Plants move a floor-standing robot by fork truck. Four identical holders on its turret, two in line on each side, receive the tines.

- Robot: up to 1,400 kg, shared by four holders. On rough floors one may briefly take twice its share.
- Tines: 150 wide and 60 high, passing parallel to the turret's side.
- Turret pad: upright face, 120 long and 56 high, with two M16 threads 28 deep. They are 64 apart on a level line, 24 below the pad's top edge.
- The holders are screwed on late and may be taken off after installation, with a hexagon key from outside.
- Tines scrape and knock them; coolant splashes them.
- 4,800 a year.

A closed tube guides a tine on all four sides. Sawing it to length leaves only a window and two holes to cut.

The section is 200 × 110 with 10 mm walls in S355. It has to be rolled to order, as the usual stock sizes are 100 or 120 high. Inside it is 180 × 90. Beside the screw heads that leaves the tine 14 mm of play sideways and 30 in height. The length of 125 covers the pad.

A quarter of 1,400 kg is 3.4 kN. Take the upper wall as a plain cantilever. A tine that lies against the outer wall loads it 105 mm out: 3,400 × 105 / (125 × 10² / 6) = 171 MPa. Twice the load gives about 343, still under the yield of 355, and the closed section helps further.

The screws sit inside the tube, on its inner wall, where their heads stand 16 mm into the opening. A slot of 96 × 44 in the outer wall lets both M16 heads and the key through. Tumbling takes off the saw burrs before painting.

CAD program (build123d, mm):

```python
"""Fork pocket. The origin is on the face of the turret's pad, midway between its two threads; x runs along the tine, y outward and z up."""

from typing import NamedTuple
from build123d import *

PX = (1, 0, 0)
PY = (0, 1, 0)
PZ = (0, 0, 1)
PITCH = {3: 0.5, 4: 0.7, 5: 0.8, 6: 1, 8: 1.25, 10: 1.5, 12: 1.75, 16: 2, 20: 2.5, 24: 3}
CLEAR = {3: 3.4, 4: 4.5, 5: 5.5, 6: 6.6, 8: 9, 10: 11, 12: 13.5, 16: 17.5, 20: 24}
LEAD_IN = 0.5  # chamfer on every seat and shaft end
SEAL_LEAD = (1.5, 2.6)
CORD, GLAND = 3, (4, 2.4)  # O-rings, and the width and depth of their grooves: squeezed 20%, filled 74%
POCKET = (125, 200, 110, 10)  # fork pocket: length, width, height, wall


class Holes(NamedTuple):
    """Like holes that start at spots and go in against out. A sink (diameter, height) stands over each spot."""
    spots: list
    out: tuple
    d: float
    depth: float
    kind: str = "through"  # or tapped, tapped through, port, reamed, reamed flat, reamed through
    sink: tuple = None


class Bore(NamedTuple):
    """A stepped seat: (diameter, depth from the mouth), the widest first. An O-ring slides into the diameter that is sealed."""
    at: tuple
    out: tuple
    steps: list
    through: bool = True
    sealed: float = None

    def leads(self):
        """Diameter, depth of the mouth, and width and depth of the lead-in of each step."""
        tops = [0] + [depth for _, depth in self.steps]
        return [(d, top, *(SEAL_LEAD if d == self.sealed else (LEAD_IN, LEAD_IN) if depth - top > 2 else (0, 0))) for (d, depth), top in zip(self.steps, tops)]


class BackFace(NamedTuple):
    """The ring behind a flange on which screw heads bear."""
    at: tuple
    out: tuple
    inner: float
    outer: float
    width: float = 6


class Groove(NamedTuple):
    """The groove in a flat face for an O-ring of that bore."""
    at: tuple
    out: tuple
    bore: float


def cleared(spots, out, m, depth, sink=None):
    return Holes(spots, out, CLEAR[m], depth, sink=sink)


def point(axis, t, u, v):
    """The point at t along an axis; (u, v) are the other two coordinates in their order."""
    return {"x": (t, u, v), "y": (u, t, v), "z": (u, v, t)}[axis]


def seat(at, out, across=None):
    """The place at a point with its z along out."""
    across = across or (PY if abs(Vector(out).Y) < 1e-6 else PZ if abs(Vector(out).Z) < 1e-6 else PX)
    return Plane(tuple(at), x_dir=across, z_dir=out).location


def across(axis, t):
    return {"x": Plane.YZ.offset(t), "y": Plane.XZ.offset(-t), "z": Plane.XY.offset(t)}[axis]


def outline(corners):
    """A polygon; a third number rounds that corner."""
    with BuildSketch() as s:
        Polygon(*[c[:2] for c in corners], align=None)
        for c in corners:
            if len(c) > 2 and c[2]:
                fillet(s.vertices().sort_by_distance((*c[:2], 0))[0], c[2])
    return s.sketch


def oblong(u0, u1, v0, v1, r=0):
    return outline([(u0, v0, r), (u1, v0, r), (u1, v1, r), (u0, v1, r)])


def prism(axis, t0, t1, sketch, edge=0, mode=Mode.ADD):
    """Extrudes a sketch along an axis from t0 to t1; edge rounds both rims."""
    with BuildPart() as p:
        extrude(across(axis, t0) * sketch, t1 - t0, dir=point(axis, 1, 0, 0))
        if edge:
            rims = p.faces().filter_by(across(axis, 0))
            fillet([e for f in rims for e in f.edges()], edge)
    add(p.part, mode=mode)


def cutter(feature):
    """The half section of a hole or bore, with its mouth at 0."""
    if isinstance(feature, Groove):
        inner = (feature.bore + CORD - GLAND[0]) / 2
        return [(inner, 0), (inner + GLAND[0], 0), (inner + GLAND[0], -GLAND[1]), (inner, -GLAND[1])]
    if isinstance(feature, BackFace):
        return [(feature.inner, 0), (feature.outer + 1, 0), (feature.outer + 1, feature.width), (feature.inner, feature.width)]
    if isinstance(feature, Bore):
        corners = [(0, 0)]
        for (d, top, wide, deep), (_, depth) in zip(feature.leads(), feature.steps):
            corners += [(d / 2 + wide, -top)] * bool(wide) + [(d / 2, -top - deep), (d / 2, -depth)]
        return corners + [(0, -depth)]
    r, depth = feature.d / 2, feature.depth
    mouth = [(0, feature.sink[1]), (feature.sink[0] / 2, feature.sink[1]), (feature.sink[0] / 2, 0)] if feature.sink else [(0, 0)]
    if feature.kind in ("tapped", "reamed"):
        core, more = ((feature.d - PITCH[feature.d]) / 2, 2.5 * PITCH[feature.d]) if feature.kind == "tapped" else (r - 0.1, 1)
        return mouth + [(r, 0), (r, -depth), (core, -depth), (core, -depth - more), (0, -depth - more - 0.6 * core)]
    return mouth + [(r, 0), (r, -depth), (0, -depth)]


def machine(features):
    """Cuts holes and bores into the piece that is being built."""
    tools = []
    for feature in features.values() if isinstance(features, dict) else features:
        with BuildPart() as tool:
            revolve(Plane.XZ * outline(cutter(feature)), Axis.Z)
        tools += [seat(p, feature.out) * tool.solid() for p in (feature.spots if isinstance(feature, Holes) else [feature.at])]
    if tools:
        add(tools, mode=Mode.SUBTRACT)


POCKET_WINDOW = (96, 44)
POCKET_CUTS = {"screws": cleared([(x, POCKET[3], 0) for x in (-32, 32)], PY, 16, POCKET[3])}

length, width, height, wall = POCKET
with BuildPart() as p:
    prism("x", -length / 2, length / 2, oblong(0, width, -height / 2, height / 2, 2 * wall))
    prism("x", -length / 2, length / 2, oblong(wall, width - wall, wall - height / 2, height / 2 - wall, wall), mode=Mode.SUBTRACT)
    with BuildSketch(across("y", width)):
        SlotOverall(*POCKET_WINDOW)
    extrude(amount=2 * wall, mode=Mode.SUBTRACT)
    machine(POCKET_CUTS)

result = p.part
```
